The bag store is a sheet channel, 90 mm wide and 124 high outside, and this part closes its right end. The channel's lower front edge is bent with a 4 mm outside radius; its rear edge is square.

Two things are held here. An M8 rod that sets the back stop passes through on the middle line, 63 mm above the channel's underside, with a nut on either side; someone pushing the bags home loads it with 100 N. And an M18 inductive sensor, 50 mm long, is parked outside until the machine reaches its site. Its axis crosses its seat 23 mm out from the channel's end and 126 mm above the underside. It stands face up, its top leaning 16 degrees away from the store. Its nuts are 24 mm across flats. We build 200 stores a year.

One piece of 3 mm S235 can be both the wall and the sensor's bracket. The wall is 90 × 124 like the channel, with its lower front corner rounded to 4 mm so that it follows the bend, and it is welded on.

A 30 mm wide tab rises from the top edge and folds outward, sloping down by 16 degrees, which puts the sensor at its angle. The 18.5 hole lies 22 mm from the fold, and the tab's end is rounded about it. The 30 mm width carries the 24 mm nuts.

The rod gets a 9 mm hole. Taken as a strip 60 mm wide held at both sides, the wall sees 100 × 90 / 8 = 1.1 N m and about 15 MPa beside the hole. Laser, one bend, weld, powder coat.

CAD program (FreeCAD, mm):

```python
"""Sensor end. The bag store's right end, with a tab bent over for the parked sensor."""

import math
import FreeCAD as App
import Part
from FreeCAD import Vector

RIGHT = Vector(1, 0, 0)
BACK = Vector(0, 1, 0)
CLEAR = {3: 3.4, 4: 4.5, 5: 5.5, 6: 6.6, 8: 9, 12: 13}  # clearance holes
TUBE = 40
HALF = TUBE / 2
MID_Z = 522
MID_TOP = MID_Z + HALF
TRAY_W = 90
TRAY_H = 124
TRAY_T = 2
STOP_Z = 605
END_T = 3
SENSOR_TILT = 16
TAB_W = 30
TAB_HOLE_AT = 22
TAB_SENSOR = 18.5


def folded(start, knee, end, t):
    """The section of a sheet along its middle line, bent with an inside radius of one thickness."""
    turn = math.radians(90 + SENSOR_TILT)
    radius = 1.5 * t
    centre = Vector(knee.x + radius, 0, knee.z - radius * math.tan(turn / 2))

    def on_bend(r, angle):
        return centre + Vector(-math.cos(angle), 0, math.sin(angle)) * r

    outer = [on_bend(2 * t, a) for a in (0, turn / 2, turn)]
    inner = [on_bend(t, a) for a in (turn, turn / 2, 0)]
    start_out = start - RIGHT * (t / 2)
    start_in = start + RIGHT * (t / 2)
    end_out = end + SENSOR_WAY * (t / 2)
    end_in = end - SENSOR_WAY * (t / 2)
    edges = [
        Part.LineSegment(start_out, outer[0]).toShape(),
        Part.Arc(*outer).toShape(),
        Part.LineSegment(outer[2], end_out).toShape(),
        Part.LineSegment(end_out, end_in).toShape(),
        Part.LineSegment(end_in, inner[0]).toShape(),
        Part.Arc(*inner).toShape(),
        Part.LineSegment(inner[2], start_in).toShape(),
        Part.LineSegment(start_in, start_out).toShape(),
    ]
    return Part.Face(Part.Wire(edges))


TAB_WAY = Vector(math.cos(math.radians(SENSOR_TILT)), 0, -math.sin(math.radians(SENSOR_TILT)))
SENSOR_WAY = Vector(-TAB_WAY.z, 0, TAB_WAY.x)
TAB_KNEE = Vector(END_T / 2, 0, TRAY_H + 7)
TAB_HOLE = TAB_KNEE + TAB_WAY * TAB_HOLE_AT

# The end plate, with one lower corner rounded
plate = Part.makeBox(END_T, TRAY_W, TRAY_H, Vector(0, -TRAY_W / 2, 0))
corner = [e for e in plate.Edges
          if abs(e.CenterOfMass.y + TRAY_W / 2) < 1e-6 and abs(e.CenterOfMass.z) < 1e-6]
plate = plate.makeFillet(2 * TRAY_T, corner)

# The bent tab
section = folded(Vector(TAB_KNEE.x, 0, TRAY_H), TAB_KNEE, TAB_HOLE, END_T)
tab = section.translated(BACK * (-TAB_W / 2)).extrude(BACK * TAB_W)

# The tab's round end
under = TAB_HOLE - SENSOR_WAY * (END_T / 2)
left = under - BACK * (TAB_W / 2)
right = under + BACK * (TAB_W / 2)
tip = under + TAB_WAY * (TAB_W / 2)
round_end = Part.Face(Part.Wire([
    Part.Arc(left, tip, right).toShape(),
    Part.LineSegment(right, left).toShape(),
])).extrude(SENSOR_WAY * END_T)

part = plate.multiFuse([tab, round_end]).removeSplitter()
part = part.cut(Part.makeCylinder(TAB_SENSOR / 2, 2 * END_T, TAB_HOLE - SENSOR_WAY * END_T, SENSOR_WAY))
part = part.cut(Part.makeCylinder(CLEAR[8] / 2, END_T, Vector(0, 0, STOP_Z - MID_TOP), RIGHT))

result = part.removeSplitter()
Part.show(result)
```
